At the foot of a bench's telescopic seat post, this part links the post to a pivot on the front leg. Heights are from the pivot axis. The post is a 50 mm square tube that ends 45 mm up, and its 40 mm square inner slide comes down to rest at that same height when the seat is level. The pivot is an M12 bolt through an 87.4 mm spacer tube, on which bushes in a welded sleeve turn. The leg behind the sleeve is 75 mm wide, and its sloping front face passes 12.5 mm from the axis. A foot plate lies 32 mm below the axis. The post rocks by about 3° and pushes down with up to 5.1 kN. We need 2,000 a year.

The link has to straddle the leg and also give the slide a floor, so one strip bent to a U does both. Its web closes the post's lower end at 45 mm, and two cheeks reach down to the bolt.

Inside, the cheeks are 88 mm apart. That clears the leg by 6.5 mm a side, and is 0.6 mm wider than the spacer, so the fork slips on and the nut draws it shut. The cheeks end in a 28 mm radius round the 12.5 mm hole, 4 mm above the foot plate.

The web is the weak place. Half the load, 2.55 kN, acts 21.5 mm from the post's wall to the middle of the cheek: 55 Nm on a section of 56 × 5 mm, about 235 MPa. So the sheet is S355. It is laser-cut, bent with a 6 mm inside radius, welded to the post and powder coated.

The part in FreeCAD (millimetres):

```python
"""Post fork. A strip bent to a U; its web closes the post. The pivot axis is Y, through the origin, and +X points up the post."""

import FreeCAD as App
import Part
from FreeCAD import Vector

PLATE = 5
PIVOT_HOLE = 12.5
FORK_GAP, FORK_R, FORK_TOP, PLATE_BEND = 88, 28, 45, 6


def bend_edges(shape, x):
    """Edges along Z at the given x."""
    edges = []
    for edge in shape.Edges:
        ends = edge.Vertexes
        if all(abs(v.X - x) < 1e-6 for v in ends) and abs(ends[0].Z - ends[-1].Z) > 1e-6:
            edges.append(edge)
    return edges


# cheek outline with the pivot hole, across the full width of the fork
width = FORK_GAP + 2 * PLATE
y0 = -width / 2
p1 = Vector(0, y0, -FORK_R)
p2 = Vector(FORK_TOP, y0, -FORK_R)
p3 = Vector(FORK_TOP, y0, FORK_R)
p4 = Vector(0, y0, FORK_R)
outline = Part.Wire([
    Part.LineSegment(p1, p2).toShape(),
    Part.LineSegment(p2, p3).toShape(),
    Part.LineSegment(p3, p4).toShape(),
    Part.Arc(p4, Vector(-FORK_R, y0, 0), p1).toShape(),
])
fork = Part.Face(outline).extrude(Vector(0, width, 0))
fork = fork.cut(Part.makeCylinder(PIVOT_HOLE / 2, width, Vector(0, y0, 0), Vector(0, 1, 0)))
fork = fork.makeFillet(PLATE_BEND + PLATE, bend_edges(fork, FORK_TOP))

# room between the cheeks, up to the web
gap = Part.makeBox(
    2 * FORK_TOP, FORK_GAP, 2 * FORK_TOP,
    Vector(-FORK_TOP - PLATE, -FORK_GAP / 2, -FORK_TOP),
)
gap = gap.makeFillet(PLATE_BEND, bend_edges(gap, FORK_TOP - PLATE))

result = fork.cut(gap)
Part.show(result)
```
